This part hangs the bond head's rotary drive from a vertical slide in a cleanroom die bonder, of which 12 are built a year. Measured from the drive's axis and the top face of its motor, a shelf 70 mm wide and 15 mm thick ends at x = 38, with M6 threads at y = ±16 and 4 mm dowels at y = ±30, all at z = 7.5; the slide's face is at x = 50 and spans z = 29 to 109, with M5 threads at y = ±15 and dowels at y = 0, both at z = 41 and 97. The lift's fixed stop lies behind the lower end, with its face also at x = 50, and reaches up to z = 27 when the lift is down, so the bracket must stay clear of that face and nothing may project past x = 50, and the collet, 146 mm below the motor's top, is pushed up with 15 N; a drift of a few micrometres is allowed if it repeats with force, because the controller corrects it.

Shelf and slide leave 12 mm between their faces, so one flat plate of that thickness joins them without a bend or weld. It is 70 mm wide like the shelf and 109 mm high, up to the slide's top edge.

Only the 14 mm between shelf and slide is unsupported, and the plate is 11 mm thick there. 15 N at a lever of 43.5 mm bends it by 652.5 x 14 / (69 000 x 7 764) = 17 µrad, and the collet, 168 mm below the middle of that stretch, moves about 2.9 µm, which is allowed. This is elastic and repeats, so it can be corrected; it still has to be measured.

A plain back would lie at x = 50 like the face of the lift's stop, and rub on it with no gap. So the back is relieved by 1 mm from z = 0 to 29 over the full width. The shelf's M6 screws enter from behind; their counterbores end at x = 43, so the 6 mm heads reach x = 49 and clear the stop by the same 1 mm. The M5 screws enter from the front, where a key reaches them. Dowel holes are 4.02 mm, a slip fit, so the head can be taken off and put back in the same place. The plate is milled aluminium.

The part in CadQuery (millimetres):

```python
"""Head bracket."""

import cadquery as cq

CLEAR = {2: 2.4, 2.5: 2.9, 3: 3.4, 4: 4.5, 5: 5.5, 6: 6.6, 8: 9, 16: 20}
COUNTERBORE, SINK = {3: 6.5, 4: 8, 5: 10, 6: 11, 8: 15}, {4: 5, 5: 5.5, 6: 7, 8: 10}

BEAM_X = 556
BEAM_Z = 1320
WORK_X = 380
TIP_Z = 1105
PLATE_T = 20
GUIDE_H = 28
DOWEL_SLIP = 4.02
STOREY = GUIDE_H + PLATE_T
LIFT_T = 15
LIFT_SLIDE = (80, 116)
BRACKET_SCREWS = [(y, z) for y in (-15, 15) for z in (-28, 28)]
PICK_SPACER_T = PLATE_T + STOREY
BRACKET_BACK, BRACKET_LEG = BEAM_X - PICK_SPACER_T - 2 * LIFT_T - GUIDE_H - WORK_X, 12
STOP_RELIEF = 1  # gap to the lift's fixed stop
ROTARY = 70
ROTARY_H = 52
SHELF_SCREWS = [(-16, LIFT_T / 2), (16, LIFT_T / 2)]
BRACKET_DOWELS = [(0, -28), (0, 28)]
SHELF_DOWELS = [(-30, LIFT_T / 2), (30, LIFT_T / 2)]
HEAD_H = 94
HEAD_ROTOR_Z = TIP_Z + HEAD_H

rise = BEAM_Z - HEAD_ROTOR_Z - ROTARY_H
low = rise - LIFT_SLIDE[0] / 2
top = rise + LIFT_SLIDE[0] / 2

# Plate, drawn on its back face
part = (
    cq.Workplane("YZ", origin=(BRACKET_BACK, 0, 0))
    .rect(ROTARY, top)
    .extrude(-BRACKET_LEG)
    .translate((0, 0, top / 2))
    .edges("|X").edges(">Z")
    .fillet(4)
)

# Relief in the back below the slide, clear of the lift's stop
part = (
    part.copyWorkplane(cq.Workplane("YZ", origin=(BRACKET_BACK, 0, 0)))
    .rect(2 * ROTARY, 2 * low)
    .cutBlind(-STOP_RELIEF)
)

# Shelf screws, counterbored from the back (sink measured from the slide's face), and shelf dowels
part = (
    part.copyWorkplane(cq.Workplane("YZ", origin=(BRACKET_BACK, 0, 0)))
    .pushPoints(SHELF_SCREWS)
    .cboreHole(CLEAR[6], COUNTERBORE[6], SINK[6])
    .pushPoints(SHELF_DOWELS)
    .hole(DOWEL_SLIP)
)

# Lift slide screws and dowels
part = (
    part.copyWorkplane(cq.Workplane("YZ", origin=(BRACKET_BACK, 0, rise)))
    .pushPoints(BRACKET_SCREWS)
    .hole(CLEAR[5])
    .pushPoints(BRACKET_DOWELS)
    .hole(DOWEL_SLIP)
)

result = part
```
